- Job: carry a coil round the end of one stator tooth, keep it off the steel and stop it from spilling inward or outward.
- Tooth: 17 mm wide, flat end face. The coil lies between 59.5 and 81 mm from the motor's axis; the rotor turns inside 57 mm.
- A 3.2 mm hole in the core, on the tooth's middle line at 87 mm, is free for locating.
- Slot films 0.25 mm thick run along both flanks and stand 2.5 mm out of the core. They need their room.
- Coil: 110 turns of 1.06 mm wire, machine-wound under tension. It builds up 7.5 mm at its inner end and 9 mm at its outer end. One wire end leaves outward, 9.5 mm beside the middle line.
- At the rear, a ring that joins the coils rests on these parts. Its pegs, 3 mm across and 3 long, come at 87 mm.
- 125 °C, later cast in resin.
- Both ends of twelve teeth: 144,000 a year.

Wire tension and 125 °C rule out soft plastics, so this is moulded in PPS with 40 % glass. It parts at the face that lies on the core.

A saddle exactly 17 mm wide and 3.5 mm high carries the wire. The slot films pass beside it and end 1 mm below its top. Its edges are rounded to 1 mm for the wire's sake. Two cheeks, 2 mm thick and 13 mm high, hold the coil, whose highest point is 3.5 + 9 = 12.5 mm. The inner cheek is 27 mm wide and the outer 40, as the room between teeth widens outward.

Behind the outer cheek stands a 6.4 mm post. Its 3 mm peg enters the core's hole, and a cored hole in its top takes the joining ring's peg. Two notches, 2.5 mm wide and 9.5 mm either side of the middle, let a wire out on either side.

The part in FreeCAD (millimetres):

```python
"""Tooth insulator. Caps one end of a tooth, which lies along +x below z = 0. It stands between the ends of two liners."""

import math
import FreeCAD as App
import Part
from FreeCAD import Vector

DRAFT = 1.5
TOOTH_W = 17
SHOE_BACK = 59.5
SLOT_FLOOR = 81
SADDLE_H, SADDLE_EDGE, CHEEK_T, CAP_H, CAP_INNER_W, CAP_OUTER_W = 3.5, 1, 2, 13, 27, 40  # tooth insulators
PEG_R, PEG_D, PEG_L, PEG_HOLE, POST_D = 87, 3, 3, 3.2, 6.4  # pegs locate the insulators on the core, and the joining ring in their posts
TAIL_Y = 9.5
NOTCH_W = 2.5
UP = Vector(0, 0, 1)


def lean(height, angle=DRAFT):
    return height * math.tan(math.radians(angle))


def core_pin(d, depth):
    """A tapered cored hole, from z = 0 downward."""
    return Part.makeCone(d / 2 - lean(depth), d / 2, depth, Vector(0, 0, -depth))


CHEEKS = [(SHOE_BACK - CHEEK_T / 2, CAP_INNER_W), (SLOT_FLOOR + CHEEK_T / 2, CAP_OUTER_W)]  # middle and width


def inner_cheek():
    x, width = CHEEKS[0]
    sections = []
    for z in (0, CAP_H):
        dx = CHEEK_T / 2 - lean(z, 1)
        dy = width / 2 - lean(z, 1)
        sections.append(Part.makePolygon([
            Vector(x - dx, -dy, z), Vector(x + dx, -dy, z), Vector(x + dx, dy, z),
            Vector(x - dx, dy, z), Vector(x - dx, -dy, z)]))
    return Part.makeLoft(sections, True, True)


def outer_cheek():
    """The outer cheek with its post and the web between them. The draft rounds the inside corners toward the top."""
    inset = lean(CAP_H, 1)
    r = POST_D / 2
    x0, x1 = SLOT_FLOOR, SLOT_FLOOR + CHEEK_T
    web, end = CHEEK_T / 2, CAP_OUTER_W / 2
    angle = math.degrees(math.asin(web / r))
    xj = PEG_R - math.sqrt(r**2 - web**2)  # where the web meets the post

    faces, bottom, top = [], [], []

    # flat walls: points at the bottom and at the top
    runs = [
        ([(xj, web), (x1, web)],
         [(xj, web - inset), (x1, web - inset)]),
        ([(x1, web), (x1, end), (x0, end), (x0, -end), (x1, -end), (x1, -web)],
         [(x1 - inset, web), (x1 - inset, end - inset), (x0 + inset, end - inset),
          (x0 + inset, -end + inset), (x1 - inset, -end + inset), (x1 - inset, -web)]),
        ([(x1, -web), (xj, -web)],
         [(x1, -web + inset), (xj, -web + inset)]),
    ]
    for low, high in runs:
        low = [Vector(x, y, 0) for x, y in low]
        high = [Vector(x, y, CAP_H) for x, y in high]
        for i in range(len(low) - 1):
            a, b, c, d = low[i], low[i + 1], high[i + 1], high[i]
            faces.append(Part.Face(Part.makePolygon([a, b, c, d, a])))
            bottom.append(Part.makeLine(a, b))
            top.append(Part.makeLine(d, c))

    # conical walls: centre, radius at the bottom and at the top, start and end angle
    turns = [
        (PEG_R, 0, r, r - inset, angle - 180, 180 - angle),
        (xj, web, 0, inset, 270, 360 - angle),
        (x1, web, 0, inset, 180, 270),
        (x1, -web, 0, inset, 90, 180),
        (xj, -web, 0, inset, angle, 90),
    ]
    for x, y, r_low, r_high, start, stop in turns:
        centre = Vector(x, y, 0)
        out = Vector(math.cos(math.radians(start)), math.sin(math.radians(start)), 0)
        line = Part.makeLine(centre + out * r_low, centre + out * r_high + UP * CAP_H)
        faces.append(line.revolve(centre, UP, stop - start))
        top.append(Part.makeCircle(r_high, centre + UP * CAP_H, UP, start, stop))
        if r_low > 0:
            bottom.append(Part.makeCircle(r_low, centre, UP, start, stop))

    for edges in (bottom, top):
        faces.append(Part.Face(Part.Wire(Part.sortEdges(edges)[0])))
    return Part.makeSolid(Part.Shell(faces))


def peg():
    """From z = 0 downward."""
    part = Part.makeCylinder(PEG_D / 2, PEG_L, Vector(0, 0, -PEG_L))
    return part.makeChamfer(0.4, [e for e in part.Edges if e.CenterOfMass.z < -PEG_L + 0.01])


saddle = Part.makeBox(CHEEKS[1][0] - CHEEKS[0][0], TOOTH_W, SADDLE_H, Vector(CHEEKS[0][0], -TOOTH_W / 2, 0))
saddle = saddle.makeFillet(SADDLE_EDGE, [
    e for e in saddle.Edges
    if e.CenterOfMass.z > SADDLE_H - 0.01 and abs(e.CenterOfMass.y) > TOOTH_W / 2 - 0.01])

cap = outer_cheek().fuse(saddle).fuse(inner_cheek())
cap = cap.fuse(peg().translated(Vector(PEG_R, 0, 0))).removeSplitter()

for y in (TAIL_Y, -TAIL_Y):  # notches: the wire end that leaves outward takes one of them
    points = [(-NOTCH_W / 2, 0), (NOTCH_W / 2, 0), (NOTCH_W / 2 + 0.3, CAP_H), (-NOTCH_W / 2 - 0.3, CAP_H), (-NOTCH_W / 2, 0)]
    notch = Part.Face(Part.makePolygon([Vector(SLOT_FLOOR, y + u, SADDLE_H + v) for u, v in points]))
    cap = cap.cut(notch.extrude(Vector(CHEEK_T, 0, 0)))

cap = cap.cut(core_pin(PEG_HOLE + 0.1, CAP_H - SADDLE_H).translated(Vector(PEG_R, 0, CAP_H)))

result = cap.removeSplitter()
Part.show(result)
```
